- Floor of a laboratory chiller. It carries everything, 35 kg at most when filled.
- Datum: x from the centreline (right positive), y back from the cabinet's front. Its underside lies 41 mm above the ground.
- Supports: legs on M6 screws at x ±115, y 27; castors with M8 stems at x ±115, y 347.
- Compressor: 9.5 kg, on four M6 screws at x ±82.5, y 84 and 186.
- Condenser plates stand at x ±90, y 310 and 362, front uprights at x -129 and 101, y 60. M4 screws from below hold them, and the nuts are in the plates and uprights.
- A pipe clip sits at x 95, y 218, on an M4 screw into the base. A 12 mm drain hose drops through at x 102, y 283.
- Side panels reach under it and are fixed at x ±128, y 110 and 280, by M3 screws into the base. The rear panel is fixed at x ±119, 11 mm above the underside, by M4 screws into the base.
- Room: 278 mm between the side panels, and y 8 to 377.5.
- Coolant and condensate may drip on it.
- 2,000 a year.

The base carries 35 kg on supports 320 mm apart. With that load spread evenly, a flat 1.5 mm sheet would sag by 5 x 343 x 320³ / (384 x 210,000 x 78) = 9 mm. I fold the sides up to 15.75 mm. That raises the second moment of area from 78 to about 3,200 mm4 and cuts the sag along the sides to about 0.2 mm.

Across the pan, the floor between the folds is still flat sheet. Most of the load comes down near the supports, through condenser plates and front uprights, but the compressor stands 55 mm inside the folds. Its 9.5 kg puts 47 N on each side of a strip about 200 mm wide, which sinks there by 47 x 55² x (3 x 276 - 4 x 55) / (6 x 210,000 x 56) = 1.2 mm. The stress is only about 35 N/mm2, and the pipes are brazed on after the compressor is in place, so this does no harm.

The rear edge is folded up too, to 19.75 mm, and takes the rear panel. The corners stay open, so nothing needs welding. Laser cutting and folding need no special tool at 2,000 a year, and the zinc coat guards the sheet against drips.

A 1.5 mm sheet holds only one and a half turns of an M6 thread, so the holes for legs and compressor are 8.7 mm, for press nuts. The drain hose has a 13 mm hole. At 277 mm wide, the pan leaves 0.5 mm to each side panel.

The model, in build123d:

```python
"""Base. Pan with turned-up sides and rear"""

from collections import namedtuple
from math import radians, tan
from build123d import *

X, Y, Z = Vector(1, 0, 0), Vector(0, 1, 0), Vector(0, 0, 1)
SIDES = (-1, 1)
ON_BASE = (Align.CENTER, Align.CENTER, Align.MIN)
HALF = 140
DEPTH = 380
BOTTOM = 40
THIN, THICK = 1, 1.5                          # sheet; every inside radius is one thickness
LID_EDGE, SIDE_TOP = 455, 454
POST = {-1: -119, 1: 91}                      # inner edges of the front posts
POST_RETURN = 8
FRONT_GAP = 0.5
CHEEK = {s: POST[s] - s * FRONT_GAP for s in SIDES}
CHEEK_BACK = 50
CHEEK_SCREW = {s: CHEEK[s] + s * 10.5 for s in SIDES}
BASE_Z = BOTTOM + THIN
BASE_TOP = BASE_Z + THICK
DECK_TOP = 265
REAR_OUT = DEPTH - THIN
REAR_IN = REAR_OUT - THICK
FOOT_X, FOOT_Y, CASTOR_Y = 115, 27, 347
FRONT_X = (CHEEK[1] + CHEEK[-1]) / 2
WALL_Y = 99
WALL_FEET = [(s * 104, 110) for s in SIDES]
PORT_Z = 473
TRAY_BOSS = 9
TRAY_DRAIN = (102, 283)
HOSE_D = 12
PUMP_X = -20
PUMP_Y = 151
PUMP_FEET = [(x, y) for x in (-60, -32) for y in (-33, 33)]
COMP_Y = 135
COMP_FEET = [(x, y) for x in (-82.5, 82.5) for y in (-51, 51)]
MOUNT_H = 14
CONDENSER_Z = 156
PLATE_X = 100
SHROUD_Y = 296
FAN_DEPTH = 60
FAN_HOLES = 152.5
GUARD = 2
DRIER_X = 114
CLIP_Y = 218
CLIP_FOOT = 19
GAS_VALVE_AT = Vector(75, WALL_Y + 16, 355)
GAS_VALVE_FEET = [Vector(s * 22, WALL_Y - GAS_VALVE_AT.Y, 30) for s in SIDES]
Fixing = namedtuple("Fixing", "size through into head grip sheet at")
NUT_HOLE, CLEARANCE, WASHER = {3: 4.2, 4: 5.4, 6: 8.7}, {3: 3.4, 4: 4.5, 6: 6.6}, 1.6
HANDED = {-1: "Left", 1: "Right"}
FIXINGS = [Fixing(size, through, into, head, grip, sheet, at) for size, through, into, head, grip, sheet, points in [
    *[row for s, hand in HANDED.items() for row in [
        (4, ["Base"], f"{hand} end plate", -Z, THICK, THIN, [(s * 90, y, BASE_TOP) for y in (310, 362)]),
        (4, ["Shroud"], f"{hand} end plate", s * X, THIN, THIN, [(s * (PLATE_X + THIN), SHROUD_Y + 12, z) for z in (95, 217)]),
        (4, ["Base"], f"{hand} cheek", -Z, THICK, THIN, [(CHEEK_SCREW[s], CHEEK_BACK + 10, BASE_TOP)]),
        (4, [f"{hand} cheek"], "Deck", -Y, THIN, THICK, [(CHEEK_SCREW[s], CHEEK_BACK, DECK_TOP - 12)]),
        (4, [f"{hand} cheek"], "Board carrier", -Y, THIN, THIN, [(CHEEK_SCREW[s], CHEEK_BACK, z) for z in (425, 443)]),
        (4, ["Tank hood", "Drip tray", "Deck"], f"{hand} end plate", Z, THIN + TRAY_BOSS + THICK, THIN, [(s * 117, y, DECK_TOP - THICK) for y in (310, 358)]),
        (3, [f"{hand} side"], "Base", -Z, THIN, THICK, [(s * 128, y, BASE_Z) for y in (110, 280)]),
        (3, [f"{hand} side"], "Rear panel", Y, THIN, THICK, [(s * 132.5, REAR_OUT, z) for z in (86, 404)]),
        (3, [f"{hand} side"], "Board carrier", Z, THIN, THIN, [(s * 129, CHEEK_BACK + 10, SIDE_TOP - THIN)])]],
    (4, ["Tank hood", "Drip tray"], "Deck", Z, THIN + TRAY_BOSS, THICK, [(s * 117, 225, DECK_TOP) for s in SIDES]),
    (4, ["Pump", "Drip tray"], "Deck", Z, 3 + TRAY_BOSS, THICK, [(PUMP_X + x, PUMP_Y + y, DECK_TOP) for x, y in PUMP_FEET]),
    (4, ["Board carrier", "Drip tray"], "Deck", Z, THIN + TRAY_BOSS, THICK, [(*at, DECK_TOP) for at in WALL_FEET]),
    (4, ["Gas valve"], "Board carrier", Y, THICK, THIN, [tuple(GAS_VALVE_AT + at) for at in GAS_VALVE_FEET]),
    (4, ["Drier clip"], "Base", Z, 2, THICK, [(DRIER_X - CLIP_FOOT, CLIP_Y, BASE_TOP)]),
    (4, ["Right cheek"], "Gauge bracket", Y, THIN, THIN, [(CHEEK_SCREW[1], CHEEK_BACK - THIN, z) for z in (320, 350)]),
    (4, ["Rear panel"], "Base", Y, THICK, THICK, [(s * 119, REAR_IN, BASE_Z + 11) for s in SIDES]),
    (3, ["Lid"], "Rear panel", Y, THIN, THICK, [(s * 116, REAR_OUT, PORT_Z) for s in SIDES]),
    (3, ["Control panel"], "Lid", -Z, THIN, THIN, [(FRONT_X + s * 70, 13, LID_EDGE) for s in SIDES]),
    (4, ["Fan guard", "Fan"], "Shroud", -Y, GUARD + FAN_DEPTH, THIN,
     [(a * FAN_HOLES / 2, SHROUD_Y, CONDENSER_Z + b * FAN_HOLES / 2) for a in SIDES for b in SIDES]),
    (6, ["Leg"], "Base", -Z, 3 + WASHER, THICK, [(s * FOOT_X, FOOT_Y, BASE_Z) for s in SIDES]),
    (6, ["Compressor"], "Base", Z, MOUNT_H + 8 + WASHER, THICK, [(x, COMP_Y + y, BASE_TOP) for x, y in COMP_FEET])] for at in points]


def facing(at, way):
    """A place whose z points along way."""
    return Plane(Vector(at), z_dir=way).location


def rod(at, way, d, length, mode=Mode.ADD):
    with Locations(facing(at, way)):
        Cylinder(d / 2, length, align=ON_BASE, mode=mode)


def pierce(at, way, d, reach=4):
    """A hole through the sheet that lies at this point."""
    rod(Vector(at) - way * reach, way, d, 2 * reach, Mode.SUBTRACT)


def fixing_holes(name):
    for f in FIXINGS:
        if name == f.into or name in f.through:
            pierce(f.at, f.head, (NUT_HOLE if name == f.into else CLEARANCE)[f.size], f.grip + 3)


def bent_line(points, radii):
    """Straight runs with a tangent arc at each corner."""
    here = points[0]
    for a, corner, b, radius in zip(points, points[1:], points[2:], radii):
        before, after = (corner - a).normalized(), (b - corner).normalized()
        setback = radius * tan(radians(before.get_angle(after)) / 2)
        if (corner - before * setback - here).length > 1e-6:
            Line(here, corner - before * setback)
        here = corner + after * setback
        TangentArc(corner - before * setback, here, tangent=before)
    Line(here, points[-1])


def fold(plane, middle, start, end, t=THIN):
    """Folded sheet from the middle line of its section, between two stations along the axis normal to the plane."""
    points, axis = [Vector(p) for p in middle], Vector(*[abs(v) for v in plane.z_dir])
    ways = [(b - a).normalized() for a, b in zip(points, points[1:])]
    mitres = [Z.cross(a + b) * (t / 2 / (1 + a.dot(b))) for a, b in zip(ways[:1] + ways, ways + ways[-1:])]
    turns = [1 if a.cross(b).Z > 0 else -1 for a, b in zip(ways, ways[1:])]
    with BuildSketch(plane.offset(start * axis.dot(plane.z_dir))) as section:
        with BuildLine():
            for s in SIDES:
                bent_line([p + m * s for p, m in zip(points, mitres)], [t if turn == s else 2 * t for turn in turns])
            for i in (0, -1):
                Line(points[i] - mitres[i], points[i] + mitres[i])
        make_face()
    extrude(section.sketch, amount=end - start, dir=axis)


x, y, z = HALF - THIN - 0.5 - THICK / 2, REAR_IN - THICK / 2, BASE_Z + THICK / 2
with BuildPart() as base:
    fold(Plane.XZ, [(-x, z + 15), (-x, z), (x, z), (x, z + 15)], POST_RETURN + 1, y - 4, THICK)
    fold(Plane.YZ, [(y - 20, z), (y, z), (y, z + 19)], 4 - x, x - 4, THICK)
    for s in SIDES:
        pierce((s * FOOT_X, CASTOR_Y, z), Z, 8.5)
    pierce((*TRAY_DRAIN, z), Z, HOSE_D + 1)
    fixing_holes("Base")

result = base.part
```
